Pan and tilt of a robot's camera head each have a worm drive, and this part, 200 a year, holds stepper and worm in mesh with the wheel; a push on the head puts up to 375 N along the worm. From the wheel's axis and the mounting wall, the worm lies along x at y 27, height 22; its 10 × 19 × 5 mm bearing sits from x 19 to 24, a set screw at x 34 must stay reachable, and the stepper's face is at x 48, with a 22 mm pilot and four M3 threads 31 mm apart. The wall has M4 clearance holes at x 34, y 20 and 34, and 4 mm dowels standing 6 mm proud at x 21.5 and 41, y 27; the wheel sweeps a radius of 21 mm up to height 26.

The mesh depends on one distance, 27 mm, so stepper pilot and bearing seat should be in one piece. I mill it from a 6061 block, both bores in one set-up.

A 9 mm foot carries a 4 mm plate for the stepper and a 6.5 mm lug for the bearing. The 20 mm between them lets a key reach the worm's set screw. The lug starts at x 17.5, outside the wheel's sweep.

The worm's thrust bends the lug: 375 N × 13 mm above the foot gives 29 MPa. A 1.5 mm lip stops the bearing one way; the other way, retaining compound in the 19.04 mm seat holds it at 375 / 298 = 1.3 MPa.

Two M4 threads clamp the foot. Dowel holes 19.5 mm apart set the mesh and take the push, at about 15 MPa shear in the dowels.

The part in build123d (millimetres):

```python
"""Worm bracket. About the worm wheel's axis; the worm lies along x."""

from build123d import *

SLIP = 0.04  # play of spigots and hubs; on a bought part or a bearing's shaft it goes into the bore
SMALL_DOWEL_HOLE = 4.03
CLEAR = {2.5: 2.9, 3: 3.4, 4: 4.5, 5: 5.5, 6: 6.6, 8: 9}
BEARINGS = {"688": (8, 16, 5, 10.6), "6800": (10, 19, 5, 12.9), "6803": (17, 26, 5, 19.9), "6804": (20, 32, 7, 23.8), "6805": (25, 37, 7, 28.8)}  # bore, outside, width, inner ring
WORM_M = 1
WORM_D = 14
WORM_WHEEL_Z = 40
WORM_H = 22
WORM_A = (WORM_D + WORM_M * WORM_WHEEL_Z) / 2
WORM_SEAT = BEARINGS["6800"][1] + SLIP  # retaining compound holds the bearing against the worm's thrust
WORM_BEARING_X = 19
STEPPER_X = 48
STEPPER_S = 42
STEPPER_P = 31
WORM_FOOT_SCREWS = [(34, WORM_A + y) for y in (-7, 7)]
WORM_DOWELS = [(21.5, WORM_A), (41, WORM_A)]
WORM_DOWEL_IN = 6
ADD = Mode.ADD
CUT = Mode.SUBTRACT
CENTRE = [(0, 0)]
AXES = {"x": (1, 0, 0), "y": (0, 1, 0), "z": (0, 0, 1)}


def spot(axis, level, u=0, v=0):
    """The point at that level along the axis; u and v are the other two coordinates in the order x, y, z."""
    return {"x": (level, u, v), "y": (u, level, v), "z": (u, v, level)}[axis]


def level_plane(axis, level):
    return {"x": Plane.YZ.offset(level), "y": Plane.XZ.offset(-level), "z": Plane.XY.offset(level)}[axis]


def corners_of(size, inset, centre=(0, 0)):
    return [(centre[0] + i * (size[0] / 2 - inset), centre[1] + j * (size[1] / 2 - inset)) for i in (-1, 1) for j in (-1, 1)]


def outline(points, radius=0):
    """A polygon with rounded corners; a third number gives that corner its own radius."""
    with BuildSketch(mode=Mode.PRIVATE) as sketch:
        with BuildLine():
            Polyline(*[p[:2] for p in points], close=True)
        make_face()
        for u, v, *own in points:
            if size := (own[0] if own else radius):
                fillet(sketch.vertices().sort_by_distance((u, v, 0))[0], size)
    return sketch.sketch


def rectangle(u0, u1, v0, v1, radius=0):
    return outline([(u0, v0), (u1, v0), (u1, v1), (u0, v1)], radius)


def prism(sketch, start, end, axis="z", mode=ADD):
    extrude(level_plane(axis, min(start, end)) * sketch, abs(end - start), dir=AXES[axis], mode=mode)


def rods(d, start, end, at=CENTRE, axis="z", mode=ADD):
    with Locations(*[Plane(spot(axis, (start + end) / 2, *p), z_dir=AXES[axis]) for p in at]):
        Cylinder(d / 2, abs(end - start), mode=mode)


def holes(d, start, end, at=CENTRE, axis="z"):
    rods(d, start, end, at, axis, CUT)


centre, lug, plate, half = [(WORM_A, WORM_H)], WORM_BEARING_X - 1.5, STEPPER_X - 4, STEPPER_S / 2
foot = [(lug, WORM_A - 12), (plate, WORM_A - 12), (plate, WORM_A - half), (STEPPER_X, WORM_A - half), (STEPPER_X, WORM_A + half), (plate, WORM_A + half), (plate, WORM_A + 12), (lug, WORM_A + 12)]
with BuildPart() as bracket:
    prism(outline(foot), 0, 9)
    prism(rectangle(plate, STEPPER_X, WORM_A - half, WORM_A + half), 0, WORM_H + half)
    prism(rectangle(lug, WORM_BEARING_X + 5, WORM_A - 12, WORM_A + 12), 0, WORM_H + 12)
    holes(22 + SLIP, plate, STEPPER_X, centre, "x")  # NEMA 17 pilot and holes
    holes(CLEAR[3], plate, STEPPER_X, corners_of((STEPPER_P, STEPPER_P), 0, centre[0]), "x")
    holes(16.5, lug, plate, centre, "x")
    holes(WORM_SEAT, WORM_BEARING_X, plate, centre, "x")
    holes(4, 0, 9, WORM_FOOT_SCREWS)
    holes(SMALL_DOWEL_HOLE, 0, WORM_DOWEL_IN + 1.2, WORM_DOWELS)

result = bracket.part
```
